Each of the vehicle's two lamps is pushed into the frame from behind and needs a part that keeps it there. The lamp's back is a flat disc of 25 mm. From its centre, along one line: the cable gland is at 4.8 mm, a hexagon 8 mm across flats that stands 3 mm proud, and two plastic bosses level with the lamp's back have pilots for 2.9 mm screws at 16 and 24 mm.

The lead is 3.4 mm thick, and its moulded plug, 13.6 mm across, is already on when the lamp goes in. A lamp must be replaceable without cutting its lead.

Knocks land on the frame, so the part only bears the lamp's weight and tugs on the lead. It sits in sea water for years. We need 3,000 a year.

The plug decides the shape. A closed ring that fits the gland closely can't pass a 13.6 mm plug. One with a 14 mm hole would pass it and still bear on the lamp's back, but a tug could then turn the lamp about 30 degrees either way, against about 5 with a 10 mm hole. So the clamp is a fork. A 4.6 mm slot slips sideways over the lead, and then the clamp moves forward until its 10 mm hole drops over the gland, whose corners measure 9.2.

The fork's rounded body, 18 mm across, presses on the lamp's flat back on both sides of the gland. An arm 8 mm wide runs to the two screws. Two in a row keep the clamp from swinging, which a single screw would allow.

Bosses and lamp back are level, so the part stays flat and needs no bend. It is laser-cut from 1.5 mm sheet in 316, which needs no coating in sea water. It can still pit in the tight gaps under the screw heads and against the lamp, so it must be rinsed in fresh water after each dive. The mouth of the slot is rounded to spare the lead's jacket.

CAD program (build123d, mm):

```python
"""Lamp clamp. A fork: it slips sideways over the finished lamp's lead, then forward over the gland."""

from build123d import *

LAMP_Y = 69
LAMP_R = 12.5
LAMP_GLAND_OFFSET = 4.8
LAMP_SCREWS_Y = (85, 93)
LAMP_LEAD_D = 3.4
TRAY_SHEET = 1.5

screws = [(y - LAMP_Y, 0) for y in LAMP_SCREWS_Y]
with BuildPart() as clamp:
    with BuildSketch() as blank:
        with Locations((LAMP_GLAND_OFFSET - 1, 0)):
            Circle(9)
        SlotCenterPoint(screws[0], screws[1], 8)
        fillet(blank.vertices().filter_by_position(Axis.X, LAMP_GLAND_OFFSET, screws[0][0]), 2)
        with Locations((LAMP_GLAND_OFFSET, 0)):
            Circle(5, mode=Mode.SUBTRACT)
            Rectangle(LAMP_R, LAMP_LEAD_D + 1.2, align=(Align.MAX, Align.CENTER), mode=Mode.SUBTRACT)
        fillet(blank.vertices().filter_by_position(Axis.X, -LAMP_R, 1), 1)
        with Locations(*screws):
            Circle(1.6, mode=Mode.SUBTRACT)
    extrude(amount=TRAY_SHEET)

result = clamp.part
```
